Our welded battery box needs a rim that its lid can be screwed to. A burst cell may raise 10 bar inside, and the joint between rim and lid must cool any flame before it gets out. It also has to come apart for battery changes.

The box is 424 × 302 mm inside, with 8 mm steel walls that will be cut to suit your thickness. The lid is a 15 mm steel plate, held by M8 × 25 screws; tell me how many and where. The pack goes in and out through the full opening. The whole box is lowered through a hatch whose edges lie 262 mm to each side of the box's middle, 178 behind it and 217 ahead. 100 a year.

Ten bar on 424 × 302 mm lifts the lid with 128 kN. Sixteen M8 screws take 8 kN each, about 220 MPa on 36.6 mm², within a normal preload. They stand no more than 105 mm apart, so the joint stays shut between them.

The flange is 25 mm wide all round, which keeps it 2 mm inside the hatch's rear edge. The screws sit 9 mm from the outer edge. This puts them outside the walls, so their threads can go right through without opening the box, and leaves 11.5 mm of unbroken joint inside the lid's 9 mm clearance holes as the flame path.

At 11.5 mm thick it gives the screws their full 10 mm of thread. It is laser-cut from S355 with stock on its face. Welding warps it, so it is tapped and ground flat afterwards.

The model, in CadQuery:

```python
"""Battery box flange. Its face is the lid's flame path."""

import cadquery as cq

BATTERY = (420, 255, 172)
TERMINAL_ROOM = 45
BATTERY_FLANGE = 25
BATTERY_FLANGE_T = 11.5
BATTERY_ROOM = (BATTERY[0] + 4, BATTERY[1] + 2 + TERMINAL_ROOM, BATTERY[2] + 4)
WALL_SCREWS = {"end": (-210, -105, 0, 105, 210), "side": (-100, 0, 100)}


def battery_lid_screws():
    x, y = [size / 2 + BATTERY_FLANGE - 9 for size in BATTERY_ROOM[:2]]
    return [(along, s * y) for s in (-1, 1) for along in WALL_SCREWS["end"]] + [(s * x, along) for s in (-1, 1) for along in WALL_SCREWS["side"]]


def battery_lid_outline():
    length, width = [size + 2 * BATTERY_FLANGE for size in BATTERY_ROOM[:2]]
    return cq.Sketch().rect(length, width).vertices().fillet(12)


stock = 0

opening = cq.Sketch().rect(*BATTERY_ROOM[:2]).vertices().fillet(4)

flange = (
    cq.Workplane("XY")
    .placeSketch(battery_lid_outline())
    .extrude(BATTERY_FLANGE_T + stock)
    .cut(cq.Workplane("XY").placeSketch(opening).extrude(BATTERY_FLANGE_T + stock))
    .faces(">Z")
    .workplane(origin=(0, 0, 0))
    .pushPoints(battery_lid_screws())
    .hole(8)
)

result = flange
```
